Water collects at the lowest point of an upright air tank and must leave completely through a screwed-in valve. The same fitting serves as a vent at the top.

- Pipe thread: female 3/4 NPT (pipe 26.7 mm, 14 threads an inch), on the tank's axis.
- Tank wall there: 9.5 mm steel, dished to an 815 mm outside radius. The hole will be cut to suit the fitting.
- Nothing may stand above the wall's inner face and hold water.
- Welded inside and outside. The code asks for a throat of at least 6 mm each, 11.9 mm together.
- 13.8 bar in service, 17.9 bar on test.
- It may stand out at most 45 mm from the wall.
- The thread must survive the welding.
- Quantity: 1,200 a year.

The end inside the tank decides this part. The flange seats on the outside of the wall, and the pilot below it is 9.5 mm long, so it ends flush with the inner face. That rules out a fillet inside, and the inner weld becomes a 7 mm groove filled level.

The outer weld then has to supply the rest. A 9 mm fillet has a throat of 6.4 mm, making 13.4 mm together. It needs a tall land, so the 47 mm flange has an upright edge of 14 mm.

The part is turned from P355, which welds to the tank wall. Between thread and pilot (42.6 mm) there are 8.6 mm of steel to keep weld heat from the thread, which is chased afterwards. The thread is 17 mm deep with a relief behind it, and a 22 mm passage leads on to the tank. The face stands 18 mm out.

CAD program (CadQuery, mm):

```python
"""Pole coupling."""

from math import radians, tan
import cadquery as cq

INCH = 25.4
NPT_TAPER, NPT_HEIGHT = 1 / 16, 0.75  # on the diameter; of the pitch
PORT_PLAY = 0.4  # a coupling's pilot in its hole, on the diameter
LEDGE = 2  # the flange's seat round the hole; narrow, so that the fillet fills it where the shell curves away
SHOULDER_ANGLE = radians(30)
EDGE, MOUTH = 1, 0.3  # chamfers round a coupling's ends; in its mouth, beyond the pipe's diameter


class Port:
    """A weld coupling with a female NPT taper thread to ASME B1.20.1. Its flange seats on the tank's wall, and its pilot passes through."""

    def __init__(self, npt, pipe, tpi, e1, flange, neck, proud, length, thread, drill=0, rim=8):
        self.npt = npt
        self.pipe = pipe  # the pipe's outside diameter
        self.tpi = tpi
        self.e1 = e1  # the standard's pitch diameter at the mouth
        self.flange = flange  # diameter
        self.neck = neck  # diameter at the face
        self.proud = proud  # face above the seat
        self.length = length  # from the face to the pilot's end, which lies flush with the wall's inner face
        self.thread = thread  # its depth
        self.drill = drill  # the passage of a small port
        self.rim = rim  # the flange's upright edge, a land for the fillet outside

    @property
    def pitch(self):
        return INCH / self.tpi

    @property
    def major(self):
        # The thread is cut tapered, and drawn and listed plain at the major diameter of its inner end
        return round(self.e1 + NPT_HEIGHT * self.pitch - self.thread * NPT_TAPER, 2)

    @property
    def relief(self):
        # Depth to which the thread's relief runs: right through a large port
        return self.thread + 3 * self.pitch if self.drill else self.length + EDGE

    @property
    def hole(self):
        return self.flange - 2 * LEDGE

    @property
    def pilot(self):
        return self.hole - PORT_PLAY


POLE = Port("3/4", 26.67, 14, 25.12, flange=47, neck=40, proud=18, length=27.5, thread=17, drill=22, rim=14)  # vent and drain


def coupling_outline(port):
    """(radius, z) from the face down the outside: neck, shoulder, rim, seat at z = 0, pilot and its lead-in."""
    neck, flange, pilot, end = port.neck / 2, port.flange / 2, port.pilot / 2, port.proud - port.length
    return [(neck - EDGE, port.proud), (neck, port.proud - EDGE), (neck, port.rim + (flange - neck) * tan(SHOULDER_ANGLE)),
            (flange, port.rim), (flange, 0), (pilot, 0), (pilot, end + EDGE), (pilot - EDGE, end)]


port = POLE

ring = (
    cq.Workplane("XZ")
    .polyline([*coupling_outline(port), (0, port.proud - port.length), (0, port.proud)])
    .close()
    .revolve(360, (0, 0, 0), (0, 1, 0))
    .faces(">Z")
    .workplane()
    .cskHole(port.major, port.pipe + 2 * MOUTH, 90, depth=port.relief)
)
if port.drill:
    ring = ring.faces(">Z").workplane().hole(port.drill)

result = ring
```
